Each front leg of a driverless forklift holds a steered wheel. This part carries the wheel's kingpin housing and its steering drive. Datum: the kingpin axis at the part's lower face, y to the rear.

- Fits between leg plates at x = −136 and +133.5; the front corner at x = +133.5 is rounded to R96, and the front plate's inner face is at y = −163.
- Housing: 140 mm spigot at the datum, flange on top, eight M10 screws on a 160 mm circle, the first at 22.5°. The wheel pushes it upward with up to 28 kN.
- Pinion sleeve: 64 mm, pressed in at y = 145.5.
- Gearmotor below: 33 mm shaft at y = 409.1, four M10 screws at ±58 and ±42, each on a washer 25 mm wide and 4 mm thick. It must shift about 3 mm to tension a belt. It is lowered in with its front edge at y = 472, then slid forward.
- The wheel bracket turns 2 mm below; pulley flanges run 28 mm above the lower face.
- Water must drain off.
- 400 a year, for left and right legs.

The wheel tries to lift the housing off this plate, so the thread length matters most. Eight screws share 28 kN, 3.5 kN each. A 25 mm S355 plate gives M10 ample thread, welds to the leg and stays under the pulleys.

The outline is laser cut. The 140 and 64 mm seats are then bored in one set-up, because their distance sets the gear mesh. All holes run straight through, so the same piece, turned over, serves the other leg.

The motor's shaft can't come up through a closed hole once the motor has to slide in from behind. A 40 mm slot therefore runs from its axis to the rear edge, and the plate ends at y = 468, just ahead of the lowered motor. The four motor holes are 17.5 mm wide for M10 screws, which gives 3.75 mm of belt adjustment to the rear; forward, the shaft meets the slot's end after 3.5 mm. The wide washers bridge these holes, which an M10 head alone would not. Four 8 mm holes drain the top.

The model, in CadQuery:

```python
"""Leg deck, as it lies in the left leg. z = 0 is its middle plane, 12.5 above the lower face."""

import math
import cadquery as cq

CLEAR = {3: 3.4, 4: 4.5, 5: 5.5, 6: 6.6, 8: 9, 10: 11, 12: 13.5, 16: 17.5}


def circle_of(count, radius, first=0):
    return [(radius * math.cos(math.radians(first + k * 360 / count)), radius * math.sin(math.radians(first + k * 360 / count))) for k in range(count)]


def grid(xs, ys):
    return [(x, y) for x in xs for y in ys]


HALF_WIDTH = 797.5
HALF_GAP = 446
HALF_TRACK = 652
NOSE_Y = -175
CHANNEL_W = 50
SIDE_T = 12
SPINE_T = 20
CORNER_R = 108
LEG_FRONT = NOSE_Y + SIDE_T
SPINE_X = HALF_GAP + CHANNEL_W
BOX_IN, BOX_OUT = SPINE_X + SPINE_T, HALF_WIDTH - SIDE_T
DECK_T = 25
DECK_END = 468
DECK_DRAINS = grid((-100, 100), (-75, 250))
HOUSING_D = 140
SLEEVE_D = 64
HOUSING_SCREWS = circle_of(8, 80, 22.5)
STEER_MODULE = 3
PINION_TEETH = 17
SECTOR_TEETH = 80
PINION_Y = STEER_MODULE * (PINION_TEETH + SECTOR_TEETH) / 2
BELT_CENTRES = 263.6
GEARMOTOR_Y = PINION_Y + BELT_CENTRES
GEARMOTOR_SCREWS = grid((-58, 58), (-42, 42))


def make_leg_deck():
    inner, outer = BOX_IN - HALF_TRACK, BOX_OUT - HALF_TRACK
    corner = CORNER_R - SIDE_T
    return (
        cq.Workplane("XY")
        .moveTo(inner, LEG_FRONT)
        .lineTo(outer - corner, LEG_FRONT)
        .tangentArcPoint((outer, LEG_FRONT + corner), relative=False)
        .lineTo(outer, DECK_END)
        .lineTo(20, DECK_END)
        .lineTo(20, GEARMOTOR_Y)  # the gearmotor slides in from behind
        .threePointArc((0, GEARMOTOR_Y - 20), (-20, GEARMOTOR_Y))
        .lineTo(-20, DECK_END)
        .lineTo(inner, DECK_END)
        .close()
        .pushPoints([(0, 0)]).circle(HOUSING_D / 2)
        .pushPoints(HOUSING_SCREWS).circle(10 / 2)
        .pushPoints([(0, PINION_Y)]).circle(SLEEVE_D / 2)
        .pushPoints([(x, GEARMOTOR_Y + y) for x, y in GEARMOTOR_SCREWS]).circle(CLEAR[16] / 2)  # wide, to fit and tension the belt
        .pushPoints(DECK_DRAINS).circle(8 / 2)
        .extrude(DECK_T / 2, both=True)
    )


result = make_leg_deck()
```
